This is the front of the case that carries a measuring vessel, its valve and a small circuit board beside a post. All told it holds 3.5 kg. 40 a year.

Datum: the face's lower left corner; x right, z up.
- Post hangers: M6 at x 15, z 39 and 313.
- Outlet block: M4 at (92, 13), (132, 13). Scale holder: M4 at (135, 302).
- Vessel holder: thumb screw M4 at (41, 302), no loose nut.
- Solenoid bracket, behind: M3 at (51, 270), (109, 270).
- A lift arm 12 mm square passes through at x 80, from z 312 to 324, and rises 5 mm.
- Board, behind: standoffs at x 75 and 135, z 110 and 190.
- Sensor socket: M8 at (120, 328).
- Controls at x 175: z 63, 121, 174, 226, 262, for holes of 6.2, 3.1, 7.2, 7.2 and 5.1 mm.
- A separate back closes the case 68 mm behind the face; it is fixed from the sides.

Liquid may drip from above.

Nearly everything here is a hole in one flat face, and that suits laser cutting. I fold the front from 2 mm aluminium 5052-H32: light to hang from a post, easy to bend, and thick enough to hold pressed-in nuts and standoffs. It is painted.

The face is 203 x 349 mm, which takes in every fixing with room for bends. Top and bottom are folded back 66.5 mm and stop 1.5 mm short of the back, so nearly the whole case has a roof against drips. The sides turn back only 26 mm. They hold three M3 nuts each, 18 mm behind the face, and the separate back covers the rest. With it off, board and solenoid are open to the hand.

The lift arm gets a window 14 x 20 mm. Over the 5 mm lift that leaves 1 mm at each side and 1.5 mm above and below. The vessel's thumb screw has a nut pressed into the sheet.

The part in FreeCAD (millimetres):

```python
"""Unit front."""

import FreeCAD as App
import Part
from FreeCAD import Vector

TUBE_PITCH = 64
SOLE_W, PLACES = 73.6, 6
PASSING = 2
COLUMN = (SOLE_W * (PLACES - 1) + PASSING) / 2  # from the machine's middle across to the vessel's outlet
POST_X = 275
UNIT_W, UNIT_H, UNIT_DEPTH, UNIT_T, UNIT_BACK_T, UNIT_Z = 203, 349, 68, 2, 1.5, 603
OUTLET_X = 105
OUTLET_Y = -28
VESSEL_X = 80
UNIT_AT = Vector(-COLUMN - OUTLET_X, TUBE_PITCH / 2 - OUTLET_Y, UNIT_Z)  # the face's lower left corner, from the machine's middle on the bench
HANGER_X = -POST_X - UNIT_AT.x
HANGER_Z = (39, 313)
UNIT_SCREW_Y, UNIT_SCREW_Z = 18, (36, 159, 282)
STRIP_X = 175
CONTROLS = dict(power=(262, 5.1), step=(226, 7.2), time=(174, 7.2), valve=(121, 3.1), run=(63, 6.2))  # height, hole
SOCKET_AT = (120, 328)
VESSEL_SCREW = (41, 302)
OUTLET_SCREWS, HOLDER_SCREWS = [(92, 13), (132, 13)], [(135, 302)]
VALVE_LIFT = 5
LIFT_Z = 312
LIFT_SIZE = 12
SOLENOID_MOUNT = [(VESSEL_X - 29, 270), (VESSEL_X + 29, 270)]
BOARD_MARGIN = 5
UNIT_BOARD, UNIT_BOARD_AT = (70, 90), (105, 150)
CLEAR = {2: 2.4, 3: 3.4, 4: 4.5, 5: 5.5, 6: 6.6, 8: 9}
CLINCH = {3: (4.2, 6.3, 1.5), 4: (5.4, 7.9, 2), 5: (6.4, 8.7, 2), 6: (8.7, 11, 4)}  # shank, body, height
STANDOFF_D = 4.2
X, Y, Z = Vector(1, 0, 0), Vector(0, 1, 0), Vector(0, 0, 1)
SIDES = (-1, 1)


def bore(points, way, d, depth):
    return [Part.makeCylinder(d / 2, depth, Vector(*p), way) for p in points]


def block(xs, ys, zs):
    return Part.makeBox(xs[1] - xs[0], ys[1] - ys[0], zs[1] - zs[0], Vector(xs[0], ys[0], zs[0]))


def edges_along(shape, way):
    return [e for e in shape.Edges if e.tangentAt(e.FirstParameter).cross(way).Length < 1e-6]


def window(x, z, w, h, depth, r=1.5):
    """A rectangular opening with round corners, w along X."""
    opening = block((x - w / 2, x + w / 2), (0, depth), (z - h / 2, z + h / 2))
    return opening.makeFillet(r, edges_along(opening, Y))


def fold(way, xs, ys, zs, t, r=None):
    """A strip folded back at both ends, the folds along the way; r is the inside radius."""
    r = r or t

    def rounded(shape, radius):
        front_y = shape.BoundBox.YMin
        edges = [e for e in edges_along(shape, way) if e.CenterOfMass.y < front_y + 0.01]
        return shape.makeFillet(radius, edges)

    outer = block(xs, ys, zs)
    if way == X:
        inner = block(xs, (ys[0] + t, ys[1]), (zs[0] + t, zs[1] - t))
    else:
        inner = block((xs[0] + t, xs[1] - t), (ys[0] + t, ys[1]), zs)
    return rounded(outer, r + t).cut(rounded(inner, r))


def board_screws(size, at=(0, 0)):
    """One at each corner of a circuit board."""
    xs = [s * (size[0] / 2 - BOARD_MARGIN) for s in SIDES]
    return [(at[0] + x, at[1] + s * (size[1] / 2 - BOARD_MARGIN)) for x in xs for s in SIDES]


def control_holes(y, depth):
    return [hole for z, d in CONTROLS.values() for hole in bore([(STRIP_X, y, z)], Y, d, depth)]


t, depth, flange = UNIT_T, UNIT_DEPTH - UNIT_BACK_T, UNIT_SCREW_Y + 8
front = fold(X, (2 * t, UNIT_W - 2 * t), (0, depth), (0, UNIT_H), t)
sides = fold(Z, (0, UNIT_W), (0, flange), (2 * t, UNIT_H - 2 * t), t)
ends = [block((0, UNIT_W), (2 * t + 1, depth), (z, z + t)) for z in (0, UNIT_H - t)]
front = front.multiFuse([sides] + ends).removeSplitter()

holes = control_holes(0, t)
face = [
    (CLEAR[6], [(HANGER_X, z) for z in HANGER_Z]),
    (CLEAR[4], OUTLET_SCREWS + HOLDER_SCREWS),
    (CLINCH[4][0], [VESSEL_SCREW]),
    (CLEAR[3], SOLENOID_MOUNT),
    (STANDOFF_D, board_screws(UNIT_BOARD, UNIT_BOARD_AT)),
    (8.2, [SOCKET_AT]),
]
for d, places in face:
    holes += bore([(x, 0, z) for x, z in places], Y, d, t)
holes.append(window(VESSEL_X, LIFT_Z + (LIFT_SIZE + VALVE_LIFT) / 2, LIFT_SIZE + 2, LIFT_SIZE + VALVE_LIFT + 3, t, 1))
for x, way in ((0, X), (UNIT_W, -X)):
    holes += bore([(x, UNIT_SCREW_Y, z) for z in UNIT_SCREW_Z], way, CLINCH[3][0], t)

result = front.cut(holes).removeSplitter()
Part.show(result)
```
